A folding drone arm is locked open by a pin that the user screws in with a knob. Design the pin; 800 a year are needed. Datum: outer face of the latch block, z outward along the pin, arm locked.

- The pin slides in a steel barrel, bored 8 mm from z = −6 to 10 and 5 mm from there to 11.5.
- Inside, an aluminium tongue begins at z = −8 and runs to −16.7. Its seat tapers inward at 10° a side from 8 mm.
- A spring of 7.6 mm outside diameter and 0.7 mm wire bears on the barrel's step at z = 10, pushes the pin inward and is 11.5 mm long when locked.
- The knob sits on the pin at z = 14 and has an M4 thread from there to 18.

Pulled back 6 mm, the pin must be clear of the tongue and come to a stop. In flight the tongue loads it sideways with 1.3 kN. It is used daily, wet and dusty.

Daily sliding under load in the wet calls for a hard stainless steel, so the pin is turned from 420, hardened to 45 HRC and then ground.

The nose is a 10° cone from 6 mm at z = −13 to 7.97 mm, which takes up play as the knob drives it in. It enters the tongue by 5 mm, so 6 mm of travel frees it with 1 mm to spare. The side load acts about 4.5 mm from the barrel's mouth, where the pin has its full diameter: 1,300 × 4.5 / 50 mm³ = 117 MPa. Behind the mouth the pin props itself on the outer end of the 5 mm bore, 17.5 mm away, with 1,300 × 4.5 / 17.5 = 334 N. This bends the 4.97 mm stem most, at its step at z = 4: 334 × 7.5 / 12 mm³ = 209 MPa, low for this steel even if the sharp corner doubles it.

Behind the guide a shoulder at z = −1.5 seats the spring, and a 6 mm core runs inside its coils. That core ends at z = 4, so after 6 mm its step meets the barrel's and stops the pin. The stem beyond is 4.97 mm, to slide in the 5 mm bore. Its end face at z = 14 seats the knob, and a 3 mm neck gives the M4 thread a run-out.

CAD program (FreeCAD, mm):

```python
"""Lock pin."""

import math
import FreeCAD as App
import Part
from FreeCAD import Vector

TONGUE = (11.3, 20)
LOCK_FACE = 28
LOCK_TRAVEL = 6
LOCK_TAPER = 10


def half_section(outside):
    """The section of a round piece from its (radius, z) outline, listed upward."""
    points = [*outside, (0, outside[-1][1]), (0, outside[0][1])]
    return Part.Face(Part.makePolygon([Vector(r, 0, z) for r, z in [*points, points[0]]]))


PIN_TIP = TONGUE[1] - 5 - LOCK_FACE
PIN_NOSE = 3
PIN_D = 8
SPRING_SEATS = (-1.5, 10)
PIN_END = 14
PIN_R = PIN_D / 2 - 0.015
PIN_OUTSIDE = [(PIN_NOSE, PIN_TIP), (PIN_R, PIN_TIP + (PIN_R - PIN_NOSE) / math.tan(math.radians(LOCK_TAPER))), (PIN_R, SPRING_SEATS[0]), (3, SPRING_SEATS[0]),
               (3, SPRING_SEATS[1] - LOCK_TRAVEL), (2.485, SPRING_SEATS[1] - LOCK_TRAVEL), (2.485, PIN_END), (1.5, PIN_END), (1.5, PIN_END + 1), (2, PIN_END + 1), (2, 17.6), (1.6, 18)]

result = half_section(PIN_OUTSIDE).revolve(Vector(0, 0, 0), Vector(0, 0, 1), 360)
Part.show(result)
```
